Centre of a needle gripper's head, joining shank, contact plate and two air cylinders. Datum: middle of its rear face, Z toward the work.

- Contact plate, 30 × 25 mm, at Z 47; M3 screws at X −10.5, Y 2.5 and X 10.5, Y −2.5.
- Right cylinder: 25 mm square foot centred at X 10.7, Z 24.4. Its axis runs outward and 20° away from the work. M3 screws at two opposite corners of a 15.5 mm square, one of them on the +Y side nearer the work.
- Two 2 mm needles run parallel to that axis, 18 mm nearer the work, at Y 10.5 and −7.5. They slide 10 mm and need guiding here.
- The left side is the right turned 180° about Z.
- Shank: 7.92 mm pilot 4 mm long, 2 mm dowel at Y 6, M5 × 20 cap screw from the work side.
- Locating pin: enters on the Z axis from the work side, through the plate's 10.5 mm hole, and needs a 9.5 mm well here.
- Brackets: M5 at X ±11, Z 5, from either face.
- Loads: 200 N on the plate, 61 N a cylinder.
- 500 a year.

Needles and rod move together, so their lines must be parallel or they bind. That settles the process: the block is milled from rectangular 6061-T6 bar, and each slanted seat is finished together with its needle guides in one set-up on an angle plate. The guides are 2.05 mm bores, 14.6 mm long in the metal, and need no bushes.

The body is 30 × 25 × 47 mm. Each seat ends in a ledge 0.5 mm clear of the barrel, so the barrel lies on its foot alone and the needles can place it. The two seats leave a waist of 12.6 mm.

A 9.5 mm well runs down the middle to 12 mm from the rear, to take the locating pin and, at its floor, the M5 screw's head. It leaves 1.5 mm of wall at the waist, where 200 N on about 240 mm² is under 1 MPa. Behind it are the 8 mm pilot bore and the dowel's hole. The bracket holes go right through and are tapped from both faces.

The model, in FreeCAD:

```python
"""Block."""

import FreeCAD as App
import Part
from FreeCAD import Vector
from math import cos, radians, sin, tan

SLOPE = 20  # of needles and cylinders to the contact face
PITCH = {3: 0.5, 4: 0.7, 5: 0.8, 6: 1}
DRILL_POINT = 140
LEAD_IN = 0.3
CLEARANCE = {3: 3.4, 4: 4.5, 5: 5.5}
BLOCK_W, BLOCK_T, BLOCK_H, BLOCK_EDGE = 30, 25, 47, 0.5
PLATE_T = 3
PLATE_SCREWS = [(-10.5, 2.5), (10.5, -2.5)]
PLATE_THREAD = 6.5
PLATE_DRILL = 8
WELL_D, WELL_FLOOR, WELL_EDGE = 9.5, 12, 0.5  # takes a locating pin, and the shank screw at its floor
MOUNT_PITCH, MOUNT_Z, MOUTH_EDGE = 22, 5, 0.15  # M5 mounting holes
MOUNT_THREAD = 10  # they run through and are tapped from both faces
SEAT_GAP = 0.5  # between a barrel and the ledge under it
SEAT_THREAD, SEAT_DRILL = 7, 8.5
SHANK_DOWEL = 2
DOWEL_HOLE = 3.5
NEEDLE_YS = (10.5, -7.5)  # of the right pair; the left pair passes 3 beside it
NEEDLE_RISE = 18  # from the rod's axis
NEEDLE_EXIT = 7  # beyond the middle of the contact face
GUIDE_D = 2.05
BARREL_W = 25
BOLT = 15.5 / 2
PILOT_D = 8
PILOT_BORE = 4.5
SHANK_DOWEL_Y = 6
SIN, COS = sin(radians(SLOPE)), cos(radians(SLOPE))
SEAT_X = BLOCK_W / 2 - BARREL_W / 2 * SIN
SEAT_Z = BLOCK_H + PLATE_T - (NEEDLE_RISE + (NEEDLE_EXIT + SEAT_X) * SIN) / COS
LEDGE = BARREL_W / 2 + SEAT_GAP
SEATS = [App.Placement(Vector(0, 0, 0), App.Rotation(Vector(0, 0, 1), turn))
         * App.Placement(Vector(SEAT_X, 0, SEAT_Z), App.Rotation(Vector(0, 1, 0), SLOPE))
         for turn in (0, 180)]
BOLTS = [(BOLT, BOLT), (-BOLT, -BOLT)]
EXIT_X = -(NEEDLE_EXIT + SEAT_X + NEEDLE_RISE * SIN) / COS
DOWN = Vector(0, 0, -1)
UP = Vector(0, 0, 1)


def core(size):
    """The tap drill of a metric thread."""
    return size - PITCH[size]


def point(d):
    """The length of a drill's point."""
    return d / 2 / tan(radians(DRILL_POINT / 2))


def bored(mouth, way, d, depth, edge=LEAD_IN):
    """A flat-bottomed hole with a lead-in, from its mouth along way."""
    tools = [Part.makeCylinder(d / 2, depth, mouth, way)]
    if edge:
        tools.append(Part.makeCone(d / 2 + edge, d / 2, edge, mouth, way))
    return tools


def drilled(mouth, way, d, depth, edge=0):
    """A blind hole that ends in the drill's point."""
    tip = Part.makeCone(d / 2, 0, point(d), mouth + way * depth, way)
    return bored(mouth, way, d, depth, edge) + [tip]


def tapped(mouth, way, size, thread, depth):
    """A blind tapped hole."""
    return drilled(mouth, way, core(size), depth) + bored(mouth, way, size, thread, 0)


def block_outline():
    """The right half of the block's front, upward: foot, ledge, seat, flank, with its outer corners broken."""
    root = (SEAT_X - LEDGE * SIN, SEAT_Z - LEDGE * COS)
    side, edge = BLOCK_W / 2, BLOCK_EDGE
    tip = root[1] - (side - root[0]) * SIN / COS
    return [(side - edge, 0), (side, edge), (side, tip - edge), (side - edge * COS, tip + edge * SIN), root,
            (side, SEAT_Z + BARREL_W / 2 * COS), (side, BLOCK_H - edge), (side - edge, BLOCK_H)]


half = block_outline()
outline = half + [(-x, z) for x, z in reversed(half)]
points = [Vector(x, -BLOCK_T / 2, z) for x, z in outline]
block = Part.Face(Part.makePolygon(points + points[:1])).extrude(Vector(0, BLOCK_T, 0))
rims = [e for e in block.Edges if abs(abs(e.CenterOfMass.y) - BLOCK_T / 2) < 1e-6]
block = block.makeChamfer(BLOCK_EDGE, rims)

# Contact end: central well and plate screws
top = Vector(0, 0, BLOCK_H)
holes = bored(top, DOWN, WELL_D, BLOCK_H - WELL_FLOOR, WELL_EDGE)
holes.append(Part.makeCylinder(CLEARANCE[5] / 2, BLOCK_H, top, DOWN))
for x, y in PLATE_SCREWS:
    holes += tapped(Vector(x, y, BLOCK_H), DOWN, 3, PLATE_THREAD, PLATE_DRILL)

# Shank end: pilot bore and clocking dowel
holes += bored(Vector(0, 0, 0), UP, PILOT_D, PILOT_BORE)
holes += drilled(Vector(0, SHANK_DOWEL_Y, 0), UP, SHANK_DOWEL, DOWEL_HOLE, LEAD_IN)

# Mounting holes
for x in (-MOUNT_PITCH / 2, MOUNT_PITCH / 2):
    front = Vector(x, -BLOCK_T / 2, MOUNT_Z)
    back = Vector(x, BLOCK_T / 2, MOUNT_Z)
    holes.append(Part.makeCylinder(core(5) / 2, BLOCK_T, front, Vector(0, 1, 0)))
    holes += bored(front, Vector(0, 1, 0), 5, MOUNT_THREAD, MOUTH_EDGE)
    holes += bored(back, Vector(0, -1, 0), 5, MOUNT_THREAD, MOUTH_EDGE)

# Seats: barrel screws and needle guides
for seat in SEATS:
    inward = seat.Rotation.multVec(Vector(-1, 0, 0))
    for y, z in BOLTS:
        holes += tapped(seat.multVec(Vector(0, y, z)), inward, 3, SEAT_THREAD, SEAT_DRILL)
    for y in NEEDLE_YS:
        holes += bored(seat.multVec(Vector(0, y, NEEDLE_RISE)), inward, GUIDE_D, -EXIT_X, 0)

for hole in holes:
    block = block.cut(hole)

result = block.removeSplitter()
Part.show(result)
```
